A shredder's motor drives its cutters through four gear stages. This part takes the drive from the second stage to the third.

Datum: the end stop on its pin; distances run along the pin.
- Fixed pin: 5.92 mm diameter. A plate at 12.4 mm closes the space.
- Driven by a pinion of module 1, 12 teeth, profile shift +0.3, 29 mm away, covering 0 to 5.8 mm.
- Drives a wheel of module 1.25, 46 teeth, shift -0.3, 36.25 mm away, covering 6.2 to 12.2 mm.
- Beside that wheel, on the same axis, a pinion of 10.95 mm tip radius fills 0 to 6.2 mm.
- Both ratios are 46:12, with 20-degree spur teeth.
- Torque: 2.2 N m at 390 rpm; 4.5 N m in a jam. Greased.
- 100,000 a year.

The mating gears set the teeth: a 46-tooth wheel of module 1 and a 12-tooth pinion of module 1.25. My choices are the widths, the material and making both in one piece.

The pinion is the weak point. In a jam it passes 4.5 N m / 7.5 mm = 600 N over the 6 mm that its mate covers. With a form factor of 0.3 the roots bear about 265 MPa, which needs steel. Pressing and sintering forms both sets of teeth at once, so no joint has to carry the torque.

The wheel is 5.6 mm wide and the pinion 6.6 mm, 12.2 mm in all. That leaves 0.2 mm to the plate and 0.6 mm between the wheel and the driven wheel's face. The wheel's tip radius of 23.7 mm clears the neighbouring pinion by 1.6 mm.

The tooth roots are fully rounded, for strength and for the press tools. About 3.3 mm of metal remains between the pinion's roots and the 6 mm bore.

The model, in FreeCAD:

```python
"""Second gear."""

import math
import FreeCAD as App
import Part
from FreeCAD import Vector

PIN_BORE = 6
WHEEL_W = 5.6
PINION_L = 12.2
STAGES = [(0.7, 8, 56, 0.4, 25), (1, 12, 46, 0.3, 0), (1.25, 12, 46, 0.3, 0), (1.5, 12, 42, 0.3, 0)]
THINNING = 0.08
ROOT_ROUND = 0.5  # modules: the sintered teeth have fully rounded roots, at least so high


def beside(centre, distance, angle):
    """The point at a distance and angle from a centre."""
    return Vector(
        centre[0] + distance * math.cos(math.radians(angle)), centre[1] + distance * math.sin(math.radians(angle)), 0
    )


def tan(angle):
    return math.tan(math.radians(angle))


def teeth(module, count, shift=0):
    """The section of involute teeth of 20 degrees, with one on +x."""
    pitch = module * count / 2
    base, root, tip = pitch * math.cos(math.radians(20)), pitch + module * (shift - 1.25), pitch + module * (shift + 1)
    start = max(base, root + ROOT_ROUND * module)
    middle = (start + tip) / 2

    def involute(r):
        a = math.acos(base / max(r, base))
        return math.tan(a) - a

    def half(r):
        return math.degrees((math.pi / 2 + 2 * shift * tan(20) - THINNING) / count + involute(pitch) - involute(r))

    def at(r, side, k):
        return beside((0, 0), r, side * half(r) + k * 360 / count)

    outline = []
    for k in range(count):
        outline += [
            Part.Arc(at(start, -1, k), at(middle, -1, k), at(tip, -1, k)).toShape(),
            Part.LineSegment(at(tip, -1, k), at(tip, 1, k)).toShape(),
            Part.Arc(at(tip, 1, k), at(middle, 1, k), at(start, 1, k)).toShape(),
            Part.Arc(
                at(start, 1, k), beside((0, 0), root, (k + 0.5) * 360 / count), at(start, -1, (k + 1) % count)
            ).toShape(),
        ]
    return Part.Face(Part.Wire(outline))


def pinion(stage):
    module, count, _, shift, _ = STAGES[stage]
    return teeth(module, count, shift)


def wheel(stage):
    module, _, count, shift, _ = STAGES[stage]
    return teeth(module, count, -shift)


result = (
    wheel(1)
    .extrude(Vector(0, 0, WHEEL_W))
    .fuse(pinion(2).extrude(Vector(0, 0, PINION_L - WHEEL_W)).translated(Vector(0, 0, WHEEL_W)))
    .cut(Part.makeCylinder(PIN_BORE / 2, PINION_L))
)
Part.show(result)
```
